- Rear half of a clamp that carries a plasma jet upright on a robot's tool plate; 50 a year.
- Datum: centre of the tool plate's front face, which is 88 mm wide and 50 mm high.
- The plate has M4 threads 30 mm to each side, 13 mm above and below, and two 5 mm pins 30 mm to each side at mid-height, standing out 6 mm.
- Jet: 30 mm barrel, its axis 19 mm in front of the plate. Above the barrel is a collar 36 mm across, whose underside must lie 18 mm above the datum to set the nozzle's height.
- A separate cap closes the clamp from the front. Its two M4 screws lie at mid-height, 20.5 mm to each side of the axis.
- A collision pushes the jet upward with up to 320 N.

The jet's collar can set its own height if the holder's top face is in the right place. So the 6061 block is 36 mm high, 18 mm each way from the centre, and the collar rests on it.

The barrel lies in a half bore of 30 mm, with 4 mm of metal behind it. The block ends 0.5 mm short of the jet's axis, so the cap meets the barrel before it meets the holder. With 1 kN on each M4 screw, friction holds about 2 x 0.15 x 2000 = 600 N against the 320 N of a collision.

The body is 51 mm wide, and a flange 10 mm thick and 72 mm wide takes the four screws to the plate. Their heads clear the body by 1 mm. Two holes of 5.02 mm slip over the pins.

The half bore and the mounting face are milled along the barrel's axis in one clamping, which keeps them parallel. The flange's two steps are milled from the front with a square-ended cutter, which leaves their corners sharp. Along the barrel, even a 6 mm cutter would leave a radius of 3 mm there, which stands 0.8 mm high where the screw heads begin, and they would not seat.

The model, in CadQuery:

```python
"""Tool holder. The origin is the datum; x points up along the barrel, y across and z forward out of the plate, so UP below is forward on the robot."""

import cadquery as cq

UP = cq.Workplane("XY")
PITCH = 0.7  # M4
CLEARANCE = 4.5
SLIP = 0.02

TOOL_D = 30
TOOL_OUT = 19
TOOL_DOWELS = [(0, -30), (0, 30)]
HOLDER_GRIP = 10
TOOL_CAP_SCREWS = [(0, -20.5), (0, 20.5)]
TOP = TOOL_OUT - 0.5
THREAD = 16 - 9 + 1.6 * PITCH

p = (
    UP.box(36, 72, HOLDER_GRIP, centered=(True, True, False))
    .union(UP.box(36, 51, TOP, centered=(True, True, False)))
    .cut(cq.Workplane("YZ").center(0, TOOL_OUT).circle(TOOL_D / 2).extrude(18, both=True))
)

# Holder screws and dowels, through the plate
p = (
    p.copyWorkplane(UP.workplane(offset=HOLDER_GRIP))
    .rarray(26, 60, 2, 2)
    .hole(CLEARANCE)
    .copyWorkplane(UP.workplane(offset=HOLDER_GRIP))
    .pushPoints(TOOL_DOWELS)
    .hole(5 + SLIP)
)

# Blind threads for the tool cap screws
p = (
    p.copyWorkplane(UP.workplane(offset=TOP))
    .pushPoints(TOOL_CAP_SCREWS)
    .hole(4, THREAD)
    .copyWorkplane(UP.workplane(offset=TOP))
    .pushPoints(TOOL_CAP_SCREWS)
    .hole(4 - PITCH, THREAD + 1.6 * PITCH)
)

result = p
```
